- Job: joins a rubber tyre to the plastic output shaft of a small gearmotor, on a toy-sized car built by pupils.
- Datum: the wheel's axis and mid-plane; "inside" is toward the car.
- Shaft: 5.4 diameter with two flats 3.7 apart. Its tip lies 3 inside the mid-plane.
- A fixed wall stands 10.5 inside the mid-plane. Bolt heads on it reach to 8.1 inside, out to radius 25.1.
- Tyre: free bore 50, two beads with 7.8 between their inner faces and 12.8 over their outer faces, hollow between them. It must stay on without glue.
- Load: 12 N radially at the mid-plane, 0.054 N m of torque.
- The wheel goes on by hand with less than 100 N and must not slide off in use.
- 6,000 a year, used in dry classrooms.

Six thousand a year pays for a mould, and ABS is tough enough for 12 N. Most walls stay near 1.8 so that they cool evenly.

The socket is the delicate part. A full press fit would swing between loose and immovable with small errors, so I leave 0.16 of play on the shaft. Six thin ribs stand 0.06 a side into the shaft's outline and crush as it enters, for an estimated 85 N. The flats take the torque: 54 N mm over their 3.9 width is 14 N. A step stops the shaft's tip, and the boss then ends 0.8 short of the wall.

The rim is 51.2 in diameter, so it stretches the tyre by 2.4%. A band 7.6 wide, raised by 1.1, sits between the beads and keeps them from walking sideways. It slopes away from its middle both ways, so the mould parts there, under the tyre.

Eight teardrop holes open the face; the collars round them join into a stiffening ring behind it.

The part in build123d (millimetres):

```python
"""Hub."""

import math
from build123d import *

WHEEL_X = 55.5
RIM_R = 25.6
RIM_W = 13
RIM_LIP_R = 22.7
BAND_H, BAND_W = 1.1, 7.6  # raised band between the tyre's beads
HUB_WALL = 1.8
DISH_R, DISH_Z = 19.5, 3
CAP_R, CAP_FOOT_R, CAP_Z = 6.2, 8.6, 5
SPOKE_HOLES = 8
SPOKE_HOLE_AT, SPOKE_HOLE_R, SPOKE_HOLE_TIP = 12.9, 3.7, 6.2
SPOKE_HOLE_Z = -1.8
SPOKE_WALL = 1.4
BOSS_R, BOSS_Z = 4.1, -9.7
SHAFT_PLAY, SHAFT_PRESS, CRUSH_RIB = 0.16, 0.12, 0.3  # the socket is a slip fit, and its six thin ribs grip with about 85 N
SHEET = 1.5
HALF_W = 45
BOX_T = 18.8
SHAFT_D, SHAFT_FLAT, SHAFT_OUT = 5.4, 3.7, 9
BOX_X = HALF_W - SHEET - BOX_T


def corners(sketch, *points):
    """The sketch's vertices nearest to those points."""
    return [sketch.vertices().sort_by_distance((*point, 0))[0] for point in points]


def teardrop(grow=0.0):
    """One spoke hole on the x axis, its tip outward."""
    with BuildSketch() as drop:
        with BuildLine():
            CenterArc((SPOKE_HOLE_AT, 0), SPOKE_HOLE_R + grow, 90, 180)
            EllipticalCenterArc((SPOKE_HOLE_AT, 0), SPOKE_HOLE_TIP + grow, SPOKE_HOLE_R + grow, start_angle=-90, arc_size=180)
        make_face()
    return drop.sketch


def shaft_sketch(less=0.0):
    """The TT gearmotor's shaft: 5.4 with two flats 3.7 apart."""
    with BuildSketch() as shaft:
        Circle((SHAFT_D - less) / 2)
        Rectangle(SHAFT_FLAT - less, 2 * SHAFT_D, mode=Mode.INTERSECT)
    return shaft.sketch


edge, band, bore, under = RIM_W / 2, BAND_W / 2, RIM_R - HUB_WALL, DISH_Z - HUB_WALL
shaft_end = BOX_X + BOX_T + SHAFT_OUT - WHEEL_X
with BuildSketch() as collars:  # the walls round the spoke holes run together into a ring
    with PolarLocations(0, SPOKE_HOLES):
        add(teardrop(SPOKE_WALL))
    Circle(SPOKE_HOLE_AT + 1.5)
    Circle(SPOKE_HOLE_AT - SPOKE_HOLE_R - SPOKE_WALL + 0.2, mode=Mode.SUBTRACT)
with BuildSketch() as socket:
    add(shaft_sketch(-SHAFT_PLAY))
    rib_x, rib_y = ((size - SHAFT_PRESS + CRUSH_RIB) / 2 for size in (SHAFT_FLAT, SHAFT_D))
    with GridLocations(2 * rib_x, SHAFT_D / 2, 2, 2):
        Circle(CRUSH_RIB / 2, mode=Mode.SUBTRACT)
    with GridLocations(0, 2 * rib_y, 1, 2):
        Circle(CRUSH_RIB / 2, mode=Mode.SUBTRACT)
with BuildPart() as spoke_hole:
    loft([Pos(0, 0, SPOKE_HOLE_Z) * teardrop(-0.25), Pos(0, 0, DISH_Z + 1) * teardrop(0.05)])
with BuildPart() as hub:
    with BuildSketch(Plane.XZ) as section:
        Polygon((0, CAP_Z - 0.5), (1.4, CAP_Z), (CAP_R, CAP_Z), (CAP_FOOT_R, DISH_Z), (DISH_R + 0.7, DISH_Z), (RIM_LIP_R, edge), (RIM_R - 0.1, edge),
                (RIM_R, band), (RIM_R + BAND_H - 0.1, band - 0.4), (RIM_R + BAND_H, 0), (RIM_R + BAND_H - 0.1, 0.4 - band), (RIM_R, -band), (RIM_R - 0.1, -edge),
                (bore + 0.2, -edge), (bore, edge - 2.4), (DISH_R + 1.8, under), (CAP_FOOT_R - 0.8, under), (CAP_R - 0.8, CAP_Z - HUB_WALL),
                (BOSS_R + 0.2, CAP_Z - HUB_WALL), (BOSS_R, BOSS_Z), (0, BOSS_Z), align=None)
        fillet(corners(section, (CAP_R, CAP_Z), (DISH_R + 0.7, DISH_Z), (RIM_LIP_R, edge)), 1.5)
        fillet(corners(section, (CAP_FOOT_R, DISH_Z), (RIM_R, edge), (RIM_R, -edge), (bore, edge - 2.4), (RIM_R, band), (RIM_R, -band)), 0.6)
        fillet(corners(section, (CAP_R - 0.8, CAP_Z - HUB_WALL), (BOSS_R + 0.2, CAP_Z - HUB_WALL)), 0.45)
    revolve(axis=Axis.Z)
    with BuildSketch(Plane.XY.offset(SPOKE_HOLE_Z)):
        add(collars.sketch)
    extrude(amount=under - SPOKE_HOLE_Z)
    fillet([root for root in hub.edges().filter_by_position(Axis.Z, under - 0.01, under + 0.01) if SPOKE_HOLE_AT < math.hypot(*tuple(root @ 0.5)[:2]) < DISH_R + 1.5], 0.5)
    with PolarLocations(0, SPOKE_HOLES):
        add(spoke_hole.part, mode=Mode.SUBTRACT)
    with BuildSketch(Plane.XY.offset(BOSS_Z)):  # socket, whose floor stops the shaft
        add(socket.sketch)
    extrude(amount=shaft_end - BOSS_Z, mode=Mode.SUBTRACT)
    with BuildSketch(Plane.XY.offset(BOSS_Z)):  # lead-in
        add(shaft_sketch(-0.8))
    extrude(amount=1.1, taper=30, mode=Mode.SUBTRACT)
    with BuildSketch(Plane.XY.offset(shaft_end)):  # cored out above the shaft
        add(shaft_sketch(0.8))
    extrude(amount=CAP_Z - HUB_WALL - shaft_end, taper=1, mode=Mode.SUBTRACT)

result = hub.part
```
